The second of three concentric chimneys in a diffusion pump leads oil vapour up to its own nozzle. Heights are from the boiler floor on which it stands.

- Foot: drops round a ring rib of 58.9 mm outside diameter and 6 mm high, whose outer face is upright for 2.5 mm and then cones inward at 45°.
- Lower skirt: a cone with a flat top and a 62.2 mm hole, carried here with its underside at 137.6 mm.
- Nozzle above: a cone at 35° to the axis, whose inside is 62 mm across at 160.5 mm. Vapour needs a 1.4 mm gap under it. The chimney must centre it, yet leave 0.5 mm of vertical room.
- Oil stands 15 to 17.5 mm deep and must pass inward at the foot; vapour must not. The neighbouring chimneys' main oil openings lie at 90° and 270°.
- Vapour at 230 °C must not condense on the way.
- 200 a year.

Vapour stays dry only if the wall stays hot, so I use aluminium, which carries heat up from the boiler. Stock 6061 tube of 63.5 x 2 mm has a 59.5 mm bore, 0.6 mm over the rib.

The tube is 161 mm high. Above 137.6 mm it is turned down to 62 mm. The skirt slips over with 0.2 mm play and sits on the 0.75 mm shoulder, which fixes its height. A TIG weld then holds it down against the vapour and closes the play. The wall above is still 1.25 mm.

At the rim, the outer corner is coned at 35° to match the nozzle, and three prongs 4 mm wide centre it with 0.5 mm of vertical room. Between them the rim is milled 2.9 mm lower, which opens the 1.4 mm gap.

Two notches in the foot, 3.2 mm wide and 6 mm high, let oil in over the rib's cone at 0° and 180°, a quarter turn from the neighbours' main openings. The oil covers them by 9 mm or more and seals them against vapour.

The model, in CadQuery:

```python
"""Middle chimney."""

from math import cos, degrees, radians, sin, tan
import cadquery as cq


class Stage:
    def __init__(self, foot_d, wall, d, seat_z, throat, lift, crown_d, notch_angle):
        self.foot_d = foot_d
        self.wall = wall
        self.d = d
        self.seat_z = seat_z
        self.throat = throat
        self.lift = lift
        self.crown_d = crown_d
        self.notch_angle = notch_angle


BOILER_Z = 46
FLOOR_T = 7
FLOOR_Z = BOILER_Z + FLOOR_T
OUTER = Stage(108, 1.52, 89, 178, 1.6, 0.5, 72, 90)
MIDDLE = Stage(63.5, 2, 62, 213, 1.4, 0.5, 43, 0)
CONE = 35
SEAT_H = 1
PRONG_W = 4
PRONGS = 3
WINDOW_END_D = 6.35
SLOPE = tan(radians(CONE))
FOOT_NOTCH_W = 3.175
FOOT_NOTCH_H = 6


def crown_z(stage):
    """Height of the underside of the flat top of a stage's nozzle, like seat_z from the pump's foot, FLOOR_Z below the boiler floor."""
    return round(stage.seat_z + stage.lift + (stage.d - stage.crown_d) / 2 / SLOPE, 1)


def chimney_h(stage):
    return stage.seat_z + SEAT_H - FLOOR_Z


def window_size(stage):
    """Radius, half angle and depth of the vapour window between two prongs."""
    radius = (stage.d - stage.wall) / 2
    depth = SEAT_H + stage.throat / sin(radians(CONE)) - stage.lift
    return radius, 180 / PRONGS - degrees((PRONG_W + WINDOW_END_D) / 2 / radius), depth


def stepped_wall(stage, below):
    """A tube's wall, turned down to a shoulder for the skirt that covers the stage below."""
    bore, shoulder, top = stage.foot_d / 2 - stage.wall, crown_z(below) - FLOOR_Z, chimney_h(stage)
    radius = stage.d / 2
    return [(bore, 0), (stage.foot_d / 2, 0), (stage.foot_d / 2, shoulder), (radius, shoulder),
            (radius, top - SEAT_H), (radius - SEAT_H * SLOPE, top), (bore, top)]


stage = MIDDLE
wall = stepped_wall(MIDDLE, OUTER)

top = chimney_h(stage)
arc_r, half, depth = window_size(stage)

tube = cq.Workplane("XZ").polyline(wall).close().revolve(360, (0, 0, 0), (0, 1, 0))

# curved slot with round ends, centred on +x
c, s = cos(radians(half)), sin(radians(half))
end_r = WINDOW_END_D / 2
inner, outer = arc_r - end_r, arc_r + end_r
tip_x, tip_y = arc_r * c - end_r * s, arc_r * s + end_r * c
window = (
    cq.Workplane("XY", origin=(0, 0, top - depth))
    .moveTo(inner * c, -inner * s)
    .threePointArc((inner, 0), (inner * c, inner * s))
    .threePointArc((tip_x, tip_y), (outer * c, outer * s))
    .threePointArc((outer, 0), (outer * c, -outer * s))
    .threePointArc((tip_x, -tip_y), (inner * c, -inner * s))
    .close()
    .extrude(depth)
)
for i in range(PRONGS):
    tube = tube.cut(window.rotate((0, 0, 0), (0, 0, 1), i * 360 / PRONGS))

# oil notches, on alternate sides from chimney to chimney
notches = (
    cq.Workplane("XY")
    .rect(2 * stage.foot_d, FOOT_NOTCH_W)
    .extrude(FOOT_NOTCH_H)
    .rotate((0, 0, 0), (0, 0, 1), stage.notch_angle)
)

result = tube.cut(notches)
```
